Background: an outer finger of a robot hand is carried round the palm on a short arm, fixed to a swivel shaft. Design the arm. Heights count forward from the face of the front bearing's inner ring.

- Shaft: hexagon 6.96 across flats, which ends at height 5, with an M4 flanged screw in its end. The arm must clamp against the inner ring, bore Ø9.
- The bearing housing round it, Ø19 outside, rises to height 0.8, with a Ø15 opening. Beyond it the palm plate's face lies at height -3.2.
- Finger: flat tab, 17 wide, seated at height 5.3. It has two M2.5 screws 9.6 apart and a Ø2.5 dowel midway, on a row 15.3 from the shaft's axis. The finger's actuator reaches back past the arm's end, from 19.8 off that axis outward.
- A fixed stop meets the arm's side 8.5 from its centre line, 13 to 18.5 from the axis, up to height 4.3.
- Loads: 1.71 N m about the shaft; 57 N sideways at the fingertip, 122 above the tab's seat.
- 20 a year.

A sideways force of 57 N at 122 mm tilts the tab with 7 N m. The far M2.5 screw then pulls with about 500 N. Over the housing, which lies close behind it, the arm can hardly be thicker than 4 mm. The tongue lies beyond the housing and could be, but I keep its back level with the disc's, which is simpler to mill, so the threads have only 1.6 diameters. I therefore make it of 7075.

The plate spans heights 1.3 to 5.3 and clears the housing by 0.5 mm. A Ø11.4 nose reaches back through the Ø15 opening and rests on the bearing's inner ring.

In outline it is a disc of 13 mm radius round the shaft, with a tongue 17 mm wide that ends 19.5 mm from the axis, 0.3 mm short of the finger's actuator. The width suits both tab and stop, and 4 mm fillets join tongue and disc. The profile is milled. The 7 mm hexagon has sharp corners, so it is broached through. The dowel's hole is 0.02 mm under size and holds the pin.

CAD program (FreeCAD, mm):

```python
"""Swivel plate, about the shaft's axis, with z forward. The inner ring's face, height 0 in the brief, is z = -22.3."""

import FreeCAD as App
import Part
from FreeCAD import Vector
from math import cos, radians, sin, sqrt

PITCH = 30  # from the shaft's axis to the finger's, from which TAB_SCREWS and TAB_ROW count
PRESS = 0.02  # off the dowel's hole, which holds the pin
TAB_END = -19.5
TAB_ROW = -14.7
TAB_BACK = -17
TAB_SCREWS, TAB_DOWEL = [(s * 4.8, TAB_ROW) for s in (-1, 1)], 2.5
SEAT_WIDE = 17
SWIVEL_NOSE_Z = -22.3
SWIVEL_BACK, SWIVEL_R, SWIVEL_NOSE, SWIVEL_HEX = -21, 13, 11.4, 7


def hexagon(across, z):
    r = across / 2 / cos(radians(30))
    points = [Vector(r * cos(radians(a)), r * sin(radians(a)), z) for a in range(0, 360, 60)]
    return Part.Face(Part.makePolygon(points + points[:1]))


def plate_profile(z, root=4, corner=1.5):
    """The round plate and its seat, with the seat's roots and corners rounded."""
    half, end = SEAT_WIDE / 2, -TAB_END
    root_x = half + root
    root_y = sqrt((SWIVEL_R + root) ** 2 - root_x ** 2)
    k = SWIVEL_R / (SWIVEL_R + root)
    to_middle = Vector(-1 - root_x / (SWIVEL_R + root), -root_y / (SWIVEL_R + root), 0).normalize()
    bulge = corner * cos(radians(45))

    def side(s):
        """The seat's edges on one side, from the round plate to the seat's end."""
        return [
            Part.Arc(
                Vector(s * root_x * k, root_y * k, z),
                Vector(s * (root_x + root * to_middle.x), root_y + root * to_middle.y, z),
                Vector(s * half, root_y, z),
            ).toShape(),
            Part.LineSegment(Vector(s * half, root_y, z), Vector(s * half, end - corner, z)).toShape(),
            Part.Arc(
                Vector(s * half, end - corner, z),
                Vector(s * (half - corner + bulge), end - corner + bulge, z),
                Vector(s * (half - corner), end, z),
            ).toShape(),
        ]

    plate = Part.Arc(
        Vector(-root_x * k, root_y * k, z),
        Vector(0, -SWIVEL_R, z),
        Vector(root_x * k, root_y * k, z),
    ).toShape()
    seat_end = Part.LineSegment(Vector(half - corner, end, z), Vector(corner - half, end, z)).toShape()
    return Part.Face(Part.Wire([plate] + side(1) + [seat_end] + side(-1)[::-1]))


TAB_SEATS = [(x, y + PITCH) for x, y in TAB_SCREWS]
TAB_PIN = (0, TAB_ROW + PITCH)


def make_swivel_plate():
    thick = TAB_BACK - SWIVEL_BACK
    plate = plate_profile(SWIVEL_BACK).extrude(Vector(0, 0, thick))
    nose = Part.makeCylinder(SWIVEL_NOSE / 2, SWIVEL_BACK - SWIVEL_NOSE_Z, Vector(0, 0, SWIVEL_NOSE_Z))
    part = plate.fuse(nose).removeSplitter()

    part = part.cut(hexagon(SWIVEL_HEX, SWIVEL_NOSE_Z).extrude(Vector(0, 0, TAB_BACK - SWIVEL_NOSE_Z)))
    for x, y in TAB_SEATS:
        part = part.cut(Part.makeCylinder(2.5 / 2, thick, Vector(x, y, SWIVEL_BACK)))
    x, y = TAB_PIN
    part = part.cut(Part.makeCylinder((TAB_DOWEL - PRESS) / 2, thick, Vector(x, y, SWIVEL_BACK)))
    return part


result = make_swivel_plate()
Part.show(result)
```
